About sixteen turns of a knob must shift the front rail of a taping machine by 65.4 mm, against some 30 N, and the rail must stay where it is left; this part drives it through a greased bronze nut with a Tr20×4 thread. It runs in two bronze bushes, 10 mm in bore and length, whose flanges face each other: taking the front flange's face as zero, the rear flange is at 136.2 mm, a spring washer of 15 mm outside diameter takes up 0.8 mm in front of it with 60 N, and the 30 mm long nut works between 1 and 96 mm. Ahead of the front bush, from 19.8 to 29.8 mm before zero, a universal joint with an 8 mm bore brings in the torque; 150 a year, for indoor use.

The rail has to hold its place without a brake, and a single-start thread does that. Its slope is 4 / (π × 18) = 0.07, less than the friction of greased steel on bronze, 0.1 to 0.15, so a push on the rail can't turn the screw. Travel takes 65.4 / 4 = 16.4 turns.

The screw is turned from C45 in one piece, deburred in the tumbler and oiled. The thread is 135.4 mm long and fills the space between front flange and spring washer. At both ends its crest is chamfered by 2.5 mm, down to a 15 mm face. This matches the washer, and the thread runs out without a sharp edge.

The journals are 9.96 mm, which gives 0.04 mm of play in the bushes. In front the shaft steps down to 8 mm for the joint. A flat there, 9 mm long and 3.5 mm from the axis, gives the joint's set screw a seat that can't slip round.

The model, in CadQuery:

```python
"""Lead screw. Origin: front end of the thread, z toward the rear."""

import math
import cadquery as cq

RUN = 0.04  # taken off a shaft that turns or slides in its bore
SMALL_FLAT = 3.5
TAPE_W, TAPE_MIN, TAPE_PLAY = 72, 8, 0.4
TAPE_FLANGE, FRONT_FLANGE = 3, 1.8
RAIL_W = 25
REAR_Y = -6
FRONT_Y = REAR_Y - TAPE_W + TAPE_FLANGE + FRONT_FLANGE
WIDTH_RANGE = (-1, TAPE_W + TAPE_PLAY - TAPE_MIN)  # the groove goes from 73.4 to 8
LEAD_D = 20
LEAD_PITCH = 4
LEAD_PLAY, LEAD_FLANK = 0.25, math.tan(math.radians(15))
LEAD_ROOT_W = LEAD_PITCH / 2 + 2 * RUN - 2 * (LEAD_PITCH / 4 + LEAD_PLAY) * LEAD_FLANK
CARRIAGE_L = 57
CARRIAGE_Y = FRONT_Y - RAIL_W / 2
SEAT_T = 10
FRONT_SEAT_Y = CARRIAGE_Y + WIDTH_RANGE[0] - (CARRIAGE_L + SEAT_T) / 2
LEAD_SEAT_Y = 32
THRUST_T = 3  # flange of the lead screw's bushes
LEAD_WAVE = (15, 10.2, 0.25, 0.8)  # the washer that takes up the screw's end float: outside, bore, thickness, height; 1.5 high when free
LEAD_Y = FRONT_SEAT_Y + SEAT_T / 2 + THRUST_T  # front end of the thread
LEAD_L = LEAD_SEAT_Y - SEAT_T / 2 - THRUST_T - LEAD_WAVE[3] - LEAD_Y
CARDAN_Y = -152
YOKE_L = 20
YOKE_BORE = 10


def lead_groove(body, root, mouth, z0, z1):
    """Cuts the trapezoidal groove of the lead screw or its nut, from the radius of its root to past the crest."""
    pitch_r = (LEAD_D - LEAD_PITCH / 2) / 2
    narrow, wide = LEAD_ROOT_W / 2, LEAD_ROOT_W / 2 + abs(mouth - root) * LEAD_FLANK
    turn = (
        cq.Workplane("XZ")
        .polyline([(root, -narrow), (mouth, -wide), (mouth, wide), (root, narrow)])
        .close()
        .sweep(cq.Wire.makeHelix(LEAD_PITCH, LEAD_PITCH, pitch_r), isFrenet=True, clean=False)
    )
    for k in range(-1, math.ceil((z1 - z0) / LEAD_PITCH) + 1):
        body = body.cut(turn.translate((0, 0, z0 + k * LEAD_PITCH)), clean=False)
    return body


tip, journal = CARDAN_Y + YOKE_L - YOKE_BORE + 0.5 - LEAD_Y, SEAT_T + THRUST_T
journal_r, lead_r = (10 - RUN) / 2, LEAD_D / 2

# half section, with the chamfers of the ends and of the thread
part = (
    cq.Workplane("XZ")
    .polyline([
        (0, tip),
        (3.5, tip),
        (4, tip + 0.5),
        (4, -journal - 1),
        (journal_r, -journal - 1),
        (journal_r, 0),
        (lead_r - 2.5, 0),
        (lead_r, 2.5),
        (lead_r, LEAD_L - 2.5),
        (lead_r - 2.5, LEAD_L),
        (journal_r, LEAD_L),
        (journal_r, LEAD_L + journal - 0.5),
        (journal_r - 0.5, LEAD_L + journal),
        (0, LEAD_L + journal),
    ])
    .close()
    .revolve(360, (0, 0, 0), (0, 1, 0))
)

# flat for the joint's set screw
flat = cq.Workplane("XY").box(8, 5 - SMALL_FLAT, 9).translate((0, -(5 + SMALL_FLAT) / 2, tip + 4.5))
part = part.cut(flat)

result = lead_groove(part, (LEAD_D - LEAD_PITCH) / 2 - LEAD_PLAY, LEAD_D / 2 + 0.3, 0, LEAD_L)
```
